- Gives a 260 g classroom robot its grip on vinyl, wood and paper, dusty at times.
- Rolling diameter: 66 mm, which sets the robot's axle height.
- Rim, measured from its middle plane: bed 50.8 mm in diameter and 23.2 mm wide, between flanges 54 mm in diameter and 1.4 mm thick.
- Normal load 0.8 N; up to 25 N when a pupil leans on the robot.
- Drive: 0.064 N m at stall, or 1.9 N at the tread.
- It rolls over 1 mm mat edges.
- Worn tyres are changed by hand, without glue.
- 4,000 a year.

Grip and a hand-stretched fit both point to natural rubber, moulded between two halves round a separate core.

The rim leaves 7.6 mm between bed and tread. Filled solid, that would be heavy and stiff, so the tyre is hollow: a 2.4 mm crown stands over an air space and gives a little at mat edges. Only two beads, each 2 mm wide, touch the bed. Their bore is 49.3 mm, a 3% stretch, and the flanges keep them from walking off. Drive passes by friction alone, so slip at stall must be tested.

The side walls wrap over the flanges and stand 0.5 mm proud of them, so rubber meets furniture first.

The tread is slightly crowned. It repeats 24 times: zigzag grooves in the middle and cross grooves on the shoulders, 0.9 to 1 mm wide and about 0.6 to 1 mm deep. At least 1.3 mm of rubber remains under them. The opening between the beads lets the tyre stretch off its core.

The part in FreeCAD (millimetres):

```python
"""Tyre."""

from math import atan2, degrees, pi
import FreeCAD as App
import Part
from FreeCAD import Vector

WHEEL_D = 66
RIM_HALF = 13
FLANGE_R = 27
FLANGE_T = 1.4
BARREL_R = 25.4
TYRE_HALF, TYRE_WALL, TYRE_STRETCH = 13.5, 2.4, 0.75
TREADS, GROOVE_W, GROOVE_DEEP, GROOVE_Z, ZIGZAG = 24, 1, 0.8, 5, 0.9
ORIGIN, X_AXIS, Z_AXIS = Vector(0, 0, 0), Vector(1, 0, 0), Vector(0, 0, 1)


def tyre_section(sink=0.0):
    """The tread's outline in r and z, from the crown out to the side wall."""
    r = WHEEL_D / 2 - sink
    return [(r, 0), (r - 0.2, 4.5), (r - 0.8, 9), (r - 1.9, 11.9 - sink / 2), (29.2, TYRE_HALF - sink)]


def arc(*points):
    """An arc through three points in r and z."""
    return Part.Arc(*[Vector(r, 0, z) for r, z in points]).toShape()


def slot(x, middle, end, width):
    """A slot cutter, 2 high, from its middle and the centre of one end in y and z."""
    middle, end = Vector(x, *middle), Vector(x, *end)
    start = middle * 2 - end
    along = (end - start).normalize() * (width / 2)
    across = X_AXIS.cross(along)
    outline = Part.Wire([
        Part.LineSegment(start - across, end - across).toShape(),
        Part.Arc(end - across, end + along, end + across).toShape(),
        Part.LineSegment(end + across, start + across).toShape(),
        Part.Arc(start + across, start - along, start - across).toShape(),
    ])
    return Part.Face(outline).extrude(Vector(2, 0, 0))


bead, seat = BARREL_R - TYRE_STRETCH, RIM_HALF - FLANGE_T
crown, lining = tyre_section(), WHEEL_D / 2 - TYRE_WALL
flip = lambda p: (p[0], -p[1])

floor = tyre_section(GROOVE_DEEP)[1:]
outline = [(floor[0][0], GROOVE_Z), *floor[1:], (floor[-1][0], TYRE_HALF + 1), (WHEEL_D / 2 + 1, TYRE_HALF + 1), (WHEEL_D / 2 + 1, GROOVE_Z)]
points = [Vector(r, -GROOVE_W / 2, z) for r, z in outline]
shoulder_groove = Part.Face(Part.makePolygon(points + points[:1])).extrude(Vector(0, GROOVE_W, 0))

# one pitch: two zigzags and the slanted groove between them
step = 2 * pi / TREADS * WHEEL_D / 2
groove_x = WHEEL_D / 2 - GROOVE_DEEP - 0.25
slots = []
for side in (-1, 1):
    for way in (-1, 1):
        middle, end = (way * step / 4, side * GROOVE_Z), (way * step / 2, side * GROOVE_Z - ZIGZAG)
        slots.append(slot(groove_x, middle, end, GROOVE_W))
slots.append(slot(groove_x, (-step / 4, 0), (-step / 2, GROOVE_Z - ZIGZAG), GROOVE_W * 0.9))
crown_grooves = slots[0].multiFuse(slots[1:]).removeSplitter()

edges = [
    arc(flip(crown[2]), crown[0], crown[2]),
    arc((lining - 0.6, -8), (lining, 0), (lining - 0.6, 8)),
]
for f in (lambda p: p, flip):
    edges.append(arc(*map(f, crown[2:])))
    rim = [crown[-1], (FLANGE_R + 0.9, TYRE_HALF), (FLANGE_R + 0.1, RIM_HALF - 0.4), (FLANGE_R + 0.1, seat), (bead, seat), (bead, seat - 2), (FLANGE_R + 0.6, seat - 2)]
    edges += Part.makePolygon([Vector(r, 0, z) for r, z in map(f, rim)]).Edges
    edges.append(arc(*map(f, [(FLANGE_R + 0.6, seat - 2), (lining - 1.5, 9.7), (lining - 0.6, 8)])))
section = Part.Face(Part.Wire(Part.sortEdges(edges)[0]))

# one pitch of the tread
pitch = 360 / TREADS
sector = section.rotated(ORIGIN, Z_AXIS, -0.3 * pitch).revolve(ORIGIN, Z_AXIS, pitch)
for turn in (0, pitch):
    sector = sector.cut(crown_grooves.rotated(ORIGIN, Z_AXIS, turn))
sector = sector.cut(shoulder_groove.rotated(ORIGIN, Z_AXIS, pitch / 2))
sector = sector.cut(shoulder_groove.rotated(ORIGIN, X_AXIS, 180))

# the sector's skin without its two end faces, repeated around the wheel and closed
skin = []
for face in sector.Faces:
    centre = face.CenterOfMass
    angle = degrees(atan2(centre.y, centre.x))
    at_end = min(abs(angle + 0.3 * pitch), abs(angle - 0.7 * pitch)) < 1e-3
    if not (isinstance(face.Surface, Part.Plane) and at_end):
        skin.append(face)
skin = Part.makeCompound(skin)
sectors = [skin.rotated(ORIGIN, Z_AXIS, k * pitch).copy() for k in range(TREADS)]
tyre = Part.makeCompound([face for s in sectors for face in s.Faces])
tyre.sewShape()

result = Part.makeSolid(tyre)
Part.show(result)
```
